- Thumb grip for one half of a pair of sewing scissors.
- Datum: pivot axis, mid-thickness of its blade, tip toward +x; mm.
- Blade to hold: 2.3 thick. Its rear end is forked, with corners at (−37, −8), (−58.5, −13.7), (−58.5, −17), (−42, −17), (−50.5, −27.5) and (−48, −29.5), and a 3.5 hole at (−38.5, −14.5).
- Soft lining, about 3 to 4 thick, round a clear oval of 32 × 24.5 centred at (−81, −33.3). The long axis is turned 18 degrees anticlockwise. The oval tilts 15 degrees, dipping toward the pivot.
- Closed, the finger blade's near edge runs from (−21.5, −10.7) to (−40, −0.5). The finger loop reaches down to (−70, −5), (−88, −9.3), (−102, −16.8) and (−113, −21).
- The finger loop's underside is at z −9.3; both loops should lie level on a table.
- The thumb pushes with 150 N toward +y at x −75.
- Quantity: 300,000 a year.

The steel's fork and hole suit a plastic that is moulded round them, and 150 N suits a stiff one: PP-GF30. The shank is 8.4 mm thick, so 3.05 mm covers each face of the blade. Its nose runs nearly parallel to the finger blade's edge and clears it by a little over 2 mm.

The loop is a teardrop on top and an oval underneath, from z 6.7 down to −9.3, which brings both loops level. The room for the lining follows the tilted oval and widens both ways from it, so two plugs form it and no slide is needed.

Outside, a skirt flares from the rims. Its widest line sinks toward the rear, and the mould parts along it in a curve. Underneath, the rim widens to 4.2 mm at one place beside the thick neck, to carry the sprue. The loop blends into the shank with a 1.5 mm radius, and a fine raised grain covers the shank's top.

The part in CadQuery (millimetres):

```python
"""Thumb handle."""

import math
import cadquery as cq

BLADE_T = 2.3
BELLY = (61, 6)  # on the convex cutting edge
EDGE_STOCK = 0.3
THUMB_HIP, THUMB_NECK = (-5.5, 9.5), (-37, -8)  # ends of the blade's straight side, which meets a stop on the finger handle when closed
THUMB_TANG = [(-58.5, -13.7, 1.5), (-58.5, -17, 1.5), (-42, -17, 4.5), (-50.5, -27.5, 1.5), (-48, -29.5, 1.5)]  # flared and forked
THUMB_BLANK = [(*THUMB_NECK, 5), *THUMB_TANG, (-25.5, -11, 15)]  # the rounded corners within the handle
TANG_HOLE_D = 3.5
THUMB_TANG_HOLE = (-38.5, -14.5)
LOOP_H, SHANK_H = 7, 4.2  # half thicknesses of the finger loop and of this handle's shank
THUMB_TOP, THUMB_BOTTOM = 6.7, -LOOP_H - BLADE_T  # the undersides of the two loops are level
THUMB_LOOP = [(-76, -15, 3), (-85.5, -16, 3.5), (-93, -19.5, 5.5), (-99, -25.5, 8.5), (-102, -33, 9), (-101, -41, 6.5),
              (-97, -47.5, 4), (-90, -51.5, 3), (-80, -52, 3), (-68.5, -46.5, 3.5), (-58, -35, 4), (-49.5, -25.5, 4.5),
              (-46, -20.5, 5.5), (-47.5, -17.5, 6), (-53.5, -16.5, 4.5), (-64, -16, 3.5)]
THUMB_RIM, THUMB_RIM_R = 2.1, 1
BLEND_R, BLEND_FROM = 1.5, 0.2  # the loop blends into the shank, from this height up
THUMB_HOLE, THUMB_SLANT = (-81, -33.3, 32, 24.5, 18), 15  # x, y, length, width, turn; the waist dips toward the pivot
THUMB_MOUTH, MOUTH_RIM, LINER_T = (-84, -33, 47, 35, 7), 1.7, 4  # seam and rim underneath, liner at the waist
THIN_T, THIN_ROW = 2.5, 10.5  # the liner thins where the teardrop narrows, so that its seat keeps its draft
GATE_LAND = 4.2
RIM_GATE = 13
SKIRT_FROM, SKIRT_L, SKIRT_DROP = -60, 50, 7  # the widest line sinks toward the rear
THUMB_SHANK = [(-23.3, -12.7), (-36, -5.2), (-66, -14.5), (-58, -38.7)]
SHANK_OUTER_R, SHANK_INNER_R, NOSE_R = 2.5, 1.5, 0.8
SHANK_DRAFT = 3
GRAIN_PITCH, GRAIN_W, GRAIN_H = 0.9, 0.7, 0.1  # the etched grain on the thumb shank, drawn as an even stipple
FLARED = [(0, 0), (0.1, 0.2), (0.45, 0.5), (0.82, 0.8), (1, 1)]
STEPPED = [(0, 0), (0.92, 0.8), (1, 1)]


def ring(rows, gaps, z):
    """The points of closed rows at height z, moved outward by one gap, or each by its own."""
    points = [cq.Vector(row[0], row[1], z) for row in rows]
    gaps = gaps if isinstance(gaps, list) else [gaps] * len(rows)
    return [point + (after - before).cross(cq.Vector(0, 0, 1)).normalized() * gap
            for before, point, after, gap in zip(points[-1:] + points, points, points[1:] + points, gaps)]


def oval(x, y, length, width, turn):
    """Points of an ellipse, one for each row of the thumb loop."""
    c, s = math.cos(math.radians(turn)), math.sin(math.radians(turn))
    angles = [math.radians(90 + 360 * k / len(THUMB_LOOP) - turn) for k in range(len(THUMB_LOOP))]
    local = [(length / 2 * math.cos(a), width / 2 * math.sin(a)) for a in angles]
    return [(x + u * c - v * s, y + u * s + v * c) for u, v in local]


def closed(points):
    return cq.Wire.assembleEdges([cq.Edge.makeSpline(points, periodic=True, parameters=list(range(len(points) + 1)))])


def sections(waist, face, flank):
    return [closed([w + cq.Vector((f - w).x * across, (f - w).y * across, (f - w).z * up) for w, f in zip(waist, face)])
            for across, up in flank]


def lofted(waist, faces, flank, ruled=False):
    """A solid lofted both ways from its waist to two flat faces."""
    skin = []
    for face in faces:
        wires = sections(waist, face, flank)
        sides = [f for f in cq.Solid.makeLoft(wires, ruled).Faces() if f.geomType() != "PLANE"]
        skin += [*sides, cq.Face.makeFromWires(wires[-1])]
    return cq.Solid.makeSolid(cq.Shell.makeShell(skin))


def thumb_waist(gap):
    """The narrowest line of the slanted thumb hole, widened by gap."""
    points = ring(oval(*THUMB_HOLE), gap, (THUMB_TOP + THUMB_BOTTOM) / 2)
    return [p - cq.Vector(0, 0, (p.x - THUMB_HOLE[0]) * math.tan(math.radians(THUMB_SLANT))) for p in points]


def thumb_faces(top_gap, bottom_gap):
    """The thumb liner's two seams, a teardrop above and an oval below, each widened by its gap."""
    return [ring(THUMB_LOOP, top_gap, THUMB_TOP), ring(oval(*THUMB_MOUTH), bottom_gap, THUMB_BOTTOM)]


def varied(width, local, at):
    """A width for each row of the thumb loop, which runs into a local one at one row."""
    return [width + (local - width) * max(0, 1 - abs(row - at) / 2) for row in range(len(THUMB_LOOP))]


def thumb_seat():
    return thumb_waist(varied(LINER_T, THIN_T, THIN_ROW)), thumb_faces(0, 0), STEPPED, True


def skirt_height(x):
    return -SKIRT_DROP * (min(x - SKIRT_FROM, 0) / SKIRT_L) ** 2


def thumb_skirt():
    """The widest line of the thumb loop."""
    return [cq.Vector(p.x, p.y, skirt_height(p.x)) for p in ring(THUMB_LOOP, [row[2] for row in THUMB_LOOP], 0)]


def thumb_outside():
    """The thumb handle before it is hollowed: tapered shank, teardrop loop with its skirt."""
    shank = (
        cq.Workplane("XY")
        .polyline(THUMB_SHANK).close()
        .extrude(SHANK_H, taper=SHANK_DRAFT)
        .edges(cq.selectors.NearestToPointSelector((-40.65, -25.7, SHANK_H))).fillet(SHANK_OUTER_R)
        .edges(cq.selectors.NearestToPointSelector((-51, -9.85, SHANK_H))).fillet(SHANK_INNER_R)
        .faces(">X").edges("not <Z").fillet(NOSE_R)
        .mirror("XY", union=True)
    )
    above = cq.Workplane("XY", origin=(0, 0, BLEND_FROM)).rect(250, 250).extrude(SHANK_H)
    upper, underside = shank.intersect(above), shank.cut(above)
    loop = lofted(thumb_skirt(), thumb_faces(THUMB_RIM, varied(MOUTH_RIM, GATE_LAND, RIM_GATE)), FLARED)

    def in_the_corner(edge):
        """Whether an edge runs where the loop meets the shank, above the blend's start."""
        middle = edge.positionAt(0.5)
        point = cq.Vertex.makeVertex(*middle.toTuple())
        return middle.z >= 2 * BLEND_FROM and max(loop.distance(point), upper.val().distance(point)) < 0.01

    outside = (
        upper.union(loop)
        .edges().filter(in_the_corner).fillet(BLEND_R)
        .faces(">Z").edges().fillet(THUMB_RIM_R)
        .union(underside)
    )

    top = outside.faces("|Z").faces(">Z[-2]").val()
    center, rim = top.Center(), top.outerWire()
    count = round(top.BoundingBox().DiagonalLength / GRAIN_PITCH)
    spots = [center + cq.Vector((i - (count - 1) / 2) * GRAIN_PITCH * math.sqrt(3) / 2,
                                (j + (i % 2) / 2 - (count - 0.5) / 2) * GRAIN_PITCH, 0)
             for i in range(count) for j in range(count)]
    grain = []
    for spot in spots:
        point = cq.Vertex.makeVertex(*spot.toTuple())
        if top.distance(point) < 1e-5 and rim.distance(point) > GRAIN_W:
            grain.append(cq.Solid.makeCone(GRAIN_W / 2, 0, GRAIN_H, spot))
    return outside.union(cq.Compound.makeCompound(grain))


def make_thumb_tang():
    """The rear of the thumb blade, as far as the handle holds it."""
    tang = (
        cq.Workplane("XY", origin=(0, 0, -BLADE_T / 2))
        .polyline([(BELLY[0], -BELLY[1] - EDGE_STOCK), THUMB_HIP, *[row[:2] for row in THUMB_BLANK]]).close()
        .extrude(BLADE_T)
    )
    for x, y, radius in THUMB_BLANK:
        tang = tang.edges(cq.selectors.NearestToPointSelector((x, y, 0))).fillet(radius)
    hole = (
        cq.Workplane("XY", origin=(0, 0, -BLADE_T))
        .moveTo(*THUMB_TANG_HOLE).circle(TANG_HOLE_D / 2)
        .extrude(2 * BLADE_T)
    )
    return tang.cut(hole)


result = thumb_outside().cut(lofted(*thumb_seat())).cut(make_thumb_tang())
```
